Two arms carry a furnace's heated chamber in front of its lifting carriage, one on each side of a fixed cover. Sizes are from the lifting screw's axis and the carriage's middle height.

- The carriage plate is 15 mm thick, with its rear face 21 mm in front. Its edges are 70 mm to each side. Each has M6 threads 28.5 mm in front of the axis, at heights −36, 0 and 36. Holes of 4 mm for location lie at −18 and 47 on the right, 18 and −47 on the left.
- The chamber's mounting plate is 160 mm high, with its rear face 70 mm in front. Its 6.6 mm holes are 77.5 mm to each side, at heights −62, 0 and 62.
- The cover is 120 mm wide and reaches 41 mm in front.
- A cable bracket sits on the right arm's outside, with 5.5 mm holes 28 and 42 mm in front, 63 mm down.
- The carriage weighs 370 N. A tool trapped under the chamber can push up with 1500 N, 290 mm in front.
- Make 60 a year.

Each arm is only 49 mm from front to back, but it must hold a long overhang without sagging. I make it a block on edge, 15 × 49 × 160 mm, milled from 6061 and anodised. It is as high as the mounting plate, and clears the cover by 10 mm.

Bending is slight: half of 1500 N at 260 mm, on a section of 15 × 160 mm less its holes, gives less than 4 MPa. The thickness comes from the M6 threads in the front edge, which keep 4.5 mm of metal on each side. At that joint the tool's moment is 750 × 0.22 = 165 N m, or about 1300 N on screws 124 mm apart.

Three sunk M6 screws clamp the arm to the carriage plate. Two 4 mm pins, 65 mm apart in blind holes, stop it from turning there.

The pin pattern fits both sides when the arm is turned over, so one part serves left and right. The bracket's two M5 threads then stay unused on the left.

The model, in CadQuery:

```python
"""Yoke cheek. Reaches round the stage cover, from the saddle to the mount plate.

Drawn as the right arm: x = 0 is the carriage plate's edge, 70 mm from the screw's axis. y = 0 is on that axis, with the front toward -y; z = 0 is the carriage's middle height.
"""

import cadquery as cq

PITCH = {3: 0.5, 4: 0.7, 5: 0.8, 6: 1, 8: 1.25, 10: 1.5, 12: 1.75, 16: 1.5, 20: 1.5, 32: 1.5}
CLEAR = {3: 3.4, 4: 4.5, 5: 5.5, 6: 6.6, 8: 9}
SINK = {3: 6.5, 4: 8, 5: 10, 6: 11, 8: 14}
DOWEL_D, DOWEL_LENGTH = 4, 16  # ISO 2338 m6
BLOCK_V = -21
GROWTH_Y = 275
LOOP_BRACKET_Z = -63
LOOP_BRACKET_SCREWS = [(v, LOOP_BRACKET_Z) for v in (-42, -28)]
GROWTH_SADDLE_T = 15
YOKE_T, YOKE_H, YOKE_SIDE_SCREWS, YOKE_END_SCREWS = 15, 160, (-36, 0, 36), (-62, 0, 62)
YOKE_V = BLOCK_V - GROWTH_SADDLE_T / 2
YOKE_DOWELS = [(YOKE_V, z) for z in (-18, 47)]  # they take the chamber's overhang
MOUNT_T = 12
DOOR, REAR = -1, 1  # the chamber's front and rear halves; DEPTH and GROWTH_Y are measured from the joint between them
DEPTH = {DOOR: 218, REAR: 193}

front = DEPTH[REAR] + MOUNT_T - GROWTH_Y
inner = cq.Workplane("YZ")
outer = cq.Workplane("YZ", origin=(YOKE_T, 0, 0))
end = cq.Workplane("XZ", origin=(0, front, 0))

cheek = (
    cq.Workplane("XY", origin=(0, front, 0))
    .box(YOKE_T, BLOCK_V - front, YOKE_H, centered=(False, False, True))
    # counterbored side screws
    .copyWorkplane(outer)
    .pushPoints([(YOKE_V, z) for z in YOKE_SIDE_SCREWS])
    .cboreHole(CLEAR[6], SINK[6], 7)
    # Blind tapped holes; the core hole runs three pitches deeper.
    .copyWorkplane(end)
    .pushPoints([(YOKE_T / 2, z) for z in YOKE_END_SCREWS])
    .cboreHole(6 - PITCH[6], 6, 17, depth=17 + 3 * PITCH[6])
    # dowel holes
    .copyWorkplane(inner)
    .pushPoints(YOKE_DOWELS)
    .circle(DOWEL_D / 2)
    .cutBlind(DOWEL_LENGTH / 2 + 2)
    # loop bracket screws
    .copyWorkplane(outer)
    .pushPoints(LOOP_BRACKET_SCREWS)
    .hole(5)
)

result = cheek
```
